- Inside a vehicle's equipment tub, leads from battery and motors cross to the controllers. This part holds them up and apart.
- It stands on an aluminium mounting plate. Datum: the plate's top, on the tub's centre line.
- Four rubber grommets, for 40 mm holes in 3 mm sheet: one 38 mm up for a low feed lead, one 172 mm up for the power leads, and two 224 mm up, 56 mm to either side, for signal leads.
- Two M6 threads in the plate, 65 mm to either side.
- Lengthwise, a fuse holder ends 8 mm behind the upright face and a converter begins 36 mm in front of it. Two motor controllers, which begin 40 mm to either side of the centre line, end 7 mm behind that face.
- A lid closes the tub 275 mm up.
- Vibration, and hands reaching in. 60 a year.

The grommets ask for 3 mm sheet, and that thickness is also stiff enough to stand as one upright panel. So it is a single L of S235, laser-cut and bent once, to a 3 mm inside radius.

The upright is 254 mm high and 170 wide. That leaves 10 mm of metal above the upper holes and 9 mm beside them, and 21 mm to the lid. All four 40 mm holes lie in this one face, so the grommets all snap in from the same side.

The foot points forward, because only 7 mm are free at the rear. It is 30 mm long, 6 mm short of the converter. Its two 6.6 mm holes are 19 mm from the upright's rear face, so the 10 mm screw heads sit on flat metal, clear of the bend.

The piece is small enough to tumble, which takes the edge off everything that a hand or a lead may touch, before it is painted.

The part in build123d (millimetres):

```python
"""Cable bridge."""

from build123d import *

HULL = 3
THICK = 10
BEND_R = 3
CLEAR = {3: 3.2, 4: 4.5, 6: 6.6, 8: 9, 10: 11, 12: 13, 16: 17, 20: 20.5}
BELLY_Z = 385
FLOOR_Z = BELLY_Z + HULL
HEAT_Z = FLOOR_Z + THICK
BRIDGE_X = 232
FEED_Z = 436
LOOM_Z = 570
SIGNAL = (56, 622)
LOOM_HOLE = 40
FUSE_SCREWS = [(0, -30), (0, 30)]
BRIDGE_HOLES = [(0, FEED_Z), (0, LOOM_Z), (-SIGNAL[0], SIGNAL[1]), SIGNAL]
EQUIPMENT = {  # places on the heat plate, and each unit's screw holes
    "Motor controller": ([(140, -150), (140, 150)], [(x, y) for x in (-70, 70) for y in (-100, 100)]),
    "Contactor": ([(140, 0)], [(-45, 0), (45, 0)]),
    "Control fuse": ([(212, 0)], FUSE_SCREWS),
    "Cable bridge": ([(BRIDGE_X, 0)], [(19, -65), (19, 65)]),
    "Converter": ([(305, 0)], [(0, -62), (0, 62)]),
    "Electronics box": ([(530, 0)], [(x, y) for x in (-112, 112) for y in (-45, 45)]),
    "Main fuse": ([(730, 0)], [(0, -35), (0, 35)]),
}
UP = (Align.CENTER, Align.CENTER, Align.MIN)
CUT = Mode.SUBTRACT


def xy(p):
    return p.real, p.imag


def disc(d, z0, z1, mode=Mode.ADD):
    with Locations((0, 0, z0)):
        Cylinder(d / 2, z1 - z0, align=UP, mode=mode)


def corners(sketch, *points):
    return [sketch.vertices().sort_by_distance((*p, 0))[0] for p in points]


def bent_section(plane, path, t, r=BEND_R):
    """The section of a sheet that is bent along path; the metal lies to the left of it."""
    points = [complex(*p) for p in path]
    ways = [(q - p) / abs(q - p) for p, q in zip(points, points[1:])]
    pairs = list(zip(ways[:1] + ways, ways + ways[-1:]))
    left = [p + 1j * t * (u + v) / (1 + (v / u).real) for p, (u, v) in zip(points, pairs)]
    with BuildSketch(plane) as section:
        Polygon(*map(xy, points + left[::-1]), align=None)
        for p, q, (u, v) in list(zip(points, left, pairs))[1:-1]:
            outer, inner = (p, q) if (v / u).imag > 0 else (q, p)
            fillet(corners(section, xy(outer)), r + t)
            fillet(corners(section, xy(inner)), r)
    return section.sketch


with BuildPart() as bridge:
    extrude(bent_section(Plane.XZ, [(0, SIGNAL[1] + 30 - HEAT_Z), (0, 0), (30, 0)], HULL), 85, both=True)
    with Locations(*EQUIPMENT["Cable bridge"][1]):
        disc(CLEAR[6], 0, HULL, CUT)
    with Locations(*[(0, y, z - HEAT_Z) for y, z in BRIDGE_HOLES]):
        Cylinder(LOOM_HOLE / 2, 2 * HULL, rotation=(0, 90, 0), mode=CUT)

result = bridge.part
```
